The hollow foot of an industrial robot arm is open underneath, and this piece closes it so that the cables inside stay off the shop floor, while any water that gets in can still run out. It lies in a round recess in the sole, 360 mm across and 10 mm deep, whose ledge starts at 330 mm and has six M6 threads, 8.5 mm deep, evenly spaced on a 345 mm circle. A groove in the sole, 16 mm wide and 5 mm deep, leads water from the recess out to the foot's edge. Nothing may stand below the sole, the only load is a cable resting on it, the shop is wet, and 1,000 are needed a year.

With almost no load, the recess decides. I use a flat disc of 3 mm aluminium sheet, laser cut and painted against the wet. A cap screw's 6 mm head on 3 mm of plate takes 9 of the 10 mm, so the heads stay 1 mm above the floor and the plate needs no countersinks.

The disc is 359 mm across, which leaves 0.5 mm all round in the recess. Its six screw holes are 6.6 mm. Six more holes of 8 mm lie on a 310 mm circle. Their outer edges reach a radius of 159 mm, inside the ledge at 165, so they are open to the room above and drain it near its rim. Flat sheet with round holes needs no tooling.

CAD program (build123d, mm):

```python
"""Floor cover."""

import math
from collections import namedtuple
from build123d import *

UP, DOWN = (Align.CENTER, Align.CENTER, Align.MIN), (Align.CENTER, Align.CENTER, Align.MAX)
CENTRE = ((0, 0),)
Facing = namedtuple("Facing", "name plane d cored points", defaults=(0, CENTRE))
Spigot = namedtuple("Spigot", Facing._fields, defaults=(CENTRE,))
Milled = namedtuple("Milled", "name plane length width points", defaults=(CENTRE,))
Seat = namedtuple("Seat", "name plane d depth cored lead", defaults=(0, 0))
BackFace = namedtuple("BackFace", "name plane d depth bore")
Undercut = namedtuple("Undercut", "name plane radius arc d depth")
Slot = namedtuple("Slot", "name plane points length width depth")
DowelSlot = namedtuple("DowelSlot", Slot._fields)
Track = namedtuple("Track", "name plane radius arc width depth corner")
Notch = namedtuple("Notch", "name plane length")
Tapped = namedtuple("Tapped", "name plane points d depth pitch", defaults=(None,))


def polar(r, angle, about=(0, 0)):
    return about[0] + r * math.cos(math.radians(angle)), about[1] + r * math.sin(math.radians(angle))


def bolt_circle(d, count, start=None):
    return tuple(polar(d / 2, (180 / count if start is None else start) + 360 * k / count) for k in range(count))


SKIM = 9  # a facing cut clears this height
BACK_FACE_WIDTH = 5
PITCH = {3: 0.5, 4: 0.7, 5: 0.8, 6: 1, 8: 1.25, 10: 1.5, 12: 1.75}
CLEAR = {3: 3.4, 4: 4.5, 5: 5.5, 6: 6.6, 8: 9, 10: 11, 12: 13.5, 20: 22}
NOTCH_DEPTH = 1
FLOOR_D = 359
FLOOR_HOLES = bolt_circle(345, 6, 0)
FLOOR_DRAINS = bolt_circle(310, 6)
COVER_THICK = 3


def outline(points, plane=Plane.XZ):
    """A closed sketch through the points; a third number rounds that corner."""
    with BuildSketch(plane) as sketch:
        with BuildLine():
            Polyline(*[p[:2] for p in points], close=True)
        make_face()
        for x, y, radius in (p for p in points if len(p) == 3):
            fillet(sketch.vertices().sort_by_distance((x, y, 0))[0], radius)
    return sketch.sketch


def turned(profile, plane=Plane.XY):
    """The profile (radius, height) revolved about the plane's normal."""
    with BuildPart() as part:
        revolve(outline(profile), Axis.Z)
    return plane * part.part


def sleeve(bore, d, z0, z1, lead=0):
    """The profile of a plain ring, its outer edges broken."""
    outer = [(d / 2 - lead, z0), (d / 2, z0 + lead), (d / 2, z1 - lead), (d / 2 - lead, z1)] if lead else [(d / 2, z0), (d / 2, z1)]
    return [(bore / 2, z0), *outer, (bore / 2, z1)]


def wrap(circles):
    """A band round circles (x, y, radius), given anticlockwise: each circle with the angles at which the band meets and leaves it."""
    ways = [math.degrees(math.atan2(b[1] - a[1], b[0] - a[0]) - math.acos((a[2] - b[2]) / math.dist(a[:2], b[:2]))) for a, b in zip(circles, [*circles[1:], circles[0]])]
    return [(circle, ways[k - 1], ways[k]) for k, circle in enumerate(circles)]


def hull(circles, plane=Plane.XY):
    """A sketch of arcs and tangents round the circles."""
    with BuildSketch(plane) as sketch:
        with BuildLine():
            for (a, meets, leaves), b in zip(wrap(circles), [*circles[1:], circles[0]]):
                CenterArc(a[:2], a[2], meets, (leaves - meets) % 360)
                Line(polar(a[2], leaves, a), polar(b[2], leaves, b))
        make_face()
    return sketch.sketch


def curved_slot(radius, arc, width, plane=Plane.XY):
    with BuildSketch(plane) as sketch:
        SlotArc(Edge.make_circle(radius, start_angle=-arc, end_angle=arc), width)
    return sketch.sketch


def sector(inner, outer, arc, corner=0, plane=Plane.XY):
    """A part of a ring, so many degrees to each side of x, its corners rounded."""
    with BuildSketch(plane) as sketch:
        with BuildLine():
            for radius, side in ((inner, 1), (outer, -1)):
                CenterArc((0, 0), radius, -arc, 2 * arc)
                Line(polar(inner, side * arc), polar(outer, side * arc))
        make_face()
        if corner:
            fillet(sketch.vertices(), corner)
    return sketch.sketch


def machine(features):
    """Cuts the features from the part that is being built."""
    for f in features:
        if isinstance(f, Seat):
            mouth = [(f.d / 2, -f.lead), (f.d / 2 + f.lead + 0.2, 0.2)] if f.lead else [(f.d / 2, 0.2)]
            add(turned([(0, -f.depth), (f.d / 2, -f.depth), *mouth, (0, 0.2)], f.plane), mode=Mode.SUBTRACT)
        elif isinstance(f, BackFace):
            with Locations(f.plane.offset(-f.depth)):
                Cylinder(f.d / 2, BACK_FACE_WIDTH, align=DOWN, mode=Mode.SUBTRACT)
        elif isinstance(f, Track):
            extrude(sector(f.radius - f.width / 2, f.radius + f.width / 2, f.arc, f.corner, f.plane), -f.depth, mode=Mode.SUBTRACT)
        elif isinstance(f, Undercut):
            extrude(curved_slot(f.radius, f.arc, f.d, f.plane.offset(-f.depth)), -BACK_FACE_WIDTH, mode=Mode.SUBTRACT)
        elif isinstance(f, Notch):
            vee = outline([(0, -NOTCH_DEPTH), (2 * NOTCH_DEPTH, NOTCH_DEPTH), (-2 * NOTCH_DEPTH, NOTCH_DEPTH)], Plane(f.plane.origin, f.plane.y_dir, f.plane.x_dir))
            extrude(vee, f.length / 2, both=True, mode=Mode.SUBTRACT)
        elif isinstance(f, (Slot, DowelSlot)):
            reach = (f.length - f.width) / 2
            for x, y in f.points:
                extrude(hull([(x - reach, y, f.width / 2), (x + reach, y, f.width / 2)], f.plane), -f.depth, mode=Mode.SUBTRACT)
        else:
            with Locations(*[f.plane.location * Pos(*p) for p in f.points]):
                if isinstance(f, (Facing, Spigot)):
                    add(turned(sleeve(f.cored, f.d, 0, SKIM)), mode=Mode.SUBTRACT)
                elif isinstance(f, Milled):
                    Box(f.length, f.width, SKIM, align=UP, mode=Mode.SUBTRACT)
                elif isinstance(f, Tapped):
                    pitch = f.pitch or PITCH[f.d]
                    core, end = (f.d - pitch) / 2, -f.depth - 2 * pitch
                    add(turned([(0, end), (core, end), (core, -f.depth), (f.d / 2, -f.depth), (f.d / 2, 1), (0, 1)]), mode=Mode.SUBTRACT)
                else:
                    add(turned(sleeve(0, f.d, -f.depth, 1)), mode=Mode.SUBTRACT)


Blank = namedtuple("Blank", "thickness rim openings")  # rim and each opening: circles (x, y, radius) that it wraps


def round_holes(points, d):
    return [[(x, y, d / 2)] for x, y in points]


FLOOR_COVER = Blank(COVER_THICK, [(0, 0, FLOOR_D / 2)], [*round_holes(FLOOR_HOLES, CLEAR[6]), *round_holes(FLOOR_DRAINS, 8)])
blank = FLOOR_COVER
features = ()

with BuildPart() as piece:
    with BuildSketch():
        for circles, mode in [(blank.rim, Mode.ADD), *[(opening, Mode.SUBTRACT) for opening in blank.openings]]:
            if len(circles) > 1:
                add(hull(circles), mode=mode)
            else:
                with Locations(circles[0][:2]):
                    Circle(circles[0][2], mode=mode)
    extrude(amount=blank.thickness)
    machine(features)

result = piece.part
```
